This yoke closes the magnetic circuit of a 50 Hz cabinet transformer. Heights are measured from its joint face.
- It butts on a three-limbed core, 150 mm wide and 75 mm deep, with limbs of 25, 50 and 25 mm and two windows 25 mm wide and 75 mm high.
- From the middle limb, 2.25 mWb (peak) flows to each side. Keep the density below 1.4 T.
- It is lowered between two plastic walls 76 mm apart.
- It is joined to the lower core at the outer flanks.
- An earth tab is welded to one flank and laps 7.5 mm down from the top edge.
- The top carries a label of 142 × 71 mm.
- 20,000 a year. Material is the main cost. The lower core is stacked from sheets whose windows are cut out as waste.

Alternating flux calls for thin sheets, so the yoke is a 75 mm stack of 0.5 mm M400-50A, stamped and interlocked in the die.

It is 25 mm high, half the middle limb, because each side carries half the flux: 2.25 mWb / (25 × 75 × 0.96 mm²) = 1.25 T. At 150 × 25 mm, one sheet is exactly what each pair of facing windows in two lower-core sheets leaves over, so the yoke costs no extra strip.

The plain 75 mm depth leaves 1 mm in total between the walls, and the flat top takes the label. An 8 mm hole sits at each end, over the middle of the outer limb and clear of the length that spans the windows. Each flank has a groove 8.5 mm wide at its mouth and 1.2 mm deep. It starts 8.25 mm below the top, so the earth tab lies on flat steel.

The part in CadQuery (millimetres):

```python
"""I core."""

import cadquery as cq

CORE_W = 150
STACK = 75
LIMB = 25
FACE = STACK / 2
CORE_HOLE = 8
GROOVE_W = 8.5
GROOVE_DEPTH = 1.2


def groove(z):
    """A shallow groove across each flank of the core."""
    x = CORE_W / 2
    return (
        cq.Workplane("XZ")
        .polyline([
            (x, z - GROOVE_W / 2),
            (x, z + GROOVE_W / 2),
            (x - GROOVE_DEPTH, z + GROOVE_W / 4),
            (x - GROOVE_DEPTH, z - GROOVE_W / 4),
        ])
        .close()
        .extrude(FACE, both=True)
        .mirror("YZ", union=True)
    )


core = (
    cq.Workplane("XZ")
    .center(0, LIMB / 2)
    .rect(CORE_W, LIMB)
    .pushPoints([(-2.5 * LIMB, 0), (2.5 * LIMB, 0)])
    .circle(CORE_HOLE / 2)
    .extrude(FACE, both=True)
    .cut(groove(LIMB / 2))
)

result = core
```
